Two identical spacing pieces go on a vertical 15 mm spindle, one at each end of its bearing pair. Each passes the lock nut's clamping force between a 6902 bearing's inner ring and the next piece on the spindle.

Taking the ring's end face as zero, the next piece starts at 8 mm. It is a 28 mm pulley hub at one end and a thin 26 mm disc at the other. The inner ring is 19.2 mm in diameter; the shield and outer ring around it stand still. A fixed bore of 24 mm surrounds the space near the bearing. The spindle's seat is 14.995 mm and turns at up to 60 rpm.

The piece must slide on by hand and rub on nothing. Clean, dry air. Make 400 a year.

The clamping force must reach the inner ring and nothing else. The end at the bearing is therefore a nose of 19 mm, just inside the 19.2 mm ring, and 2 mm long, which keeps the wider body away from the shield.

Behind the nose the collar grows to 23 mm. That gives the thin disc a broad face to be clamped against, and leaves 0.5 mm a side in the fixed 24 mm bore. The length is 8 mm over both steps.

The bore is 15.1 mm, about 0.05 mm a side on the spindle, so the collar slides on and takes its squareness from its end faces. I turn it from 303 stainless steel, which cuts freely and needs no coating that could flake under clamping. All edges have 0.3 mm chamfers.

The part in OpenSCAD (millimetres):

```openscad
// Spindle collar. z = 0 is the end at the next piece; the nose meets the bearing's inner ring at z = 8.

$fn = 96;

SLEEVE_EDGE = 0.3;
PULLEY_LOW = 102.5;
SPINDLE_BEARING = [15, 28, 7, 19.2];
SPINDLE_BEARING_ZS = [45.5, 87.5];
SPINDLE_HOUSING = [SPINDLE_BEARING, 34, 52, 7, 22, 0, SPINDLE_BEARING_ZS[0], SPINDLE_BEARING_ZS[1] + SPINDLE_BEARING[2]];
COLLAR_L = PULLEY_LOW - SPINDLE_HOUSING[7];
SPINDLE_COLLAR = [15.1, 23, COLLAR_L];
COLLAR_NOSE = [19, 2];  // diameter and length of the end that bears on the inner ring

// Half section of a sleeve, with all four corners chamfered
module sleeve_profile(inside, outside, length, edge = SLEEVE_EDGE) {
    ri = inside / 2;
    ro = outside / 2;
    polygon([
        [ri + edge, 0],
        [ro - edge, 0],
        [ro, edge],
        [ro, length - edge],
        [ro - edge, length],
        [ri + edge, length],
        [ri, length - edge],
        [ri, edge]
    ]);
}

inside = SPINDLE_COLLAR[0];
outside = SPINDLE_COLLAR[1];
length = SPINDLE_COLLAR[2];

rotate_extrude()
    union() {
        sleeve_profile(inside, outside, length - COLLAR_NOSE[1]);
        sleeve_profile(inside, COLLAR_NOSE[0], length);
    }
```
